- Cushion between a lifting aid and the wearer's thigh. Each thigh has two: one in a rigid shell behind the leg, one under the strap in front. Both places take the same part.
- Thigh: taken as 80 mm in radius.
- Shell: inside radius 80 mm, 72 mm tall. Measured from its middle line, strap slots 3 mm wide are centred at 32° to either side. Two screw heads lie 0.3 mm below its surface.
- Strap: webbing 38 mm wide, 1 mm thick.
- Load: up to 326 N per thigh, with each lift.
- Worn over work trousers; sweat.
- 240 a year.

One pad has to serve a shell and a strap, so it is a plain curved rectangle without holes: foam, laser-cut and formed, with no cutting die to pay for.

It spans 28° to either side of the middle. The slots begin at about 31°, which leaves some 4 mm for the strap to pass. The height of 66 mm stays 3 mm inside the shell's edges. On the strap it stands 14 mm past the webbing on both sides, so the webbing's edges don't touch the leg.

Five millimetres of foam covers the sunk screw heads. The pad is formed to a radius of 77.5 mm at the middle of the foam, right to the ends, so its back has the shell's 80 mm. A middle radius of 70 mm with 4 mm of straight at each end is too tight for the shell: the pad's back then has a radius of 72.5 mm, and its middle stands 1 mm into the shell. It is glued into the shell and sewn to the strap.

The model, in OpenSCAD:

```openscad
// Cuff pad.

$fn = 360;

THIGH_R = 80;
CUFF_H = 72;
SOFT_PAD_T = 5;

function polar(r, angle) = [r * cos(angle), r * sin(angle)];

function arc(r, from, to) =
    let (steps = ceil($fn * abs(to - from) / 360))
    [for (k = [0:steps]) polar(r, from + (to - from) * k / steps)];

CUFF_PAD_R = THIGH_R - SOFT_PAD_T / 2;  // its back has the shell's radius
CUFF_PAD_HALF = 28;

// The pad's section in (y, z).
module cuff_pad_section() {
    polygon(concat(
        arc(CUFF_PAD_R + SOFT_PAD_T / 2, 270 - CUFF_PAD_HALF, 270 + CUFF_PAD_HALF),
        arc(CUFF_PAD_R - SOFT_PAD_T / 2, 270 + CUFF_PAD_HALF, 270 - CUFF_PAD_HALF)
    ));
}

module pad() {
    rotate([90, 0, 90])
        linear_extrude(height = CUFF_H - 2 * 3, center = true)
            cuff_pad_section();
}

pad();
```
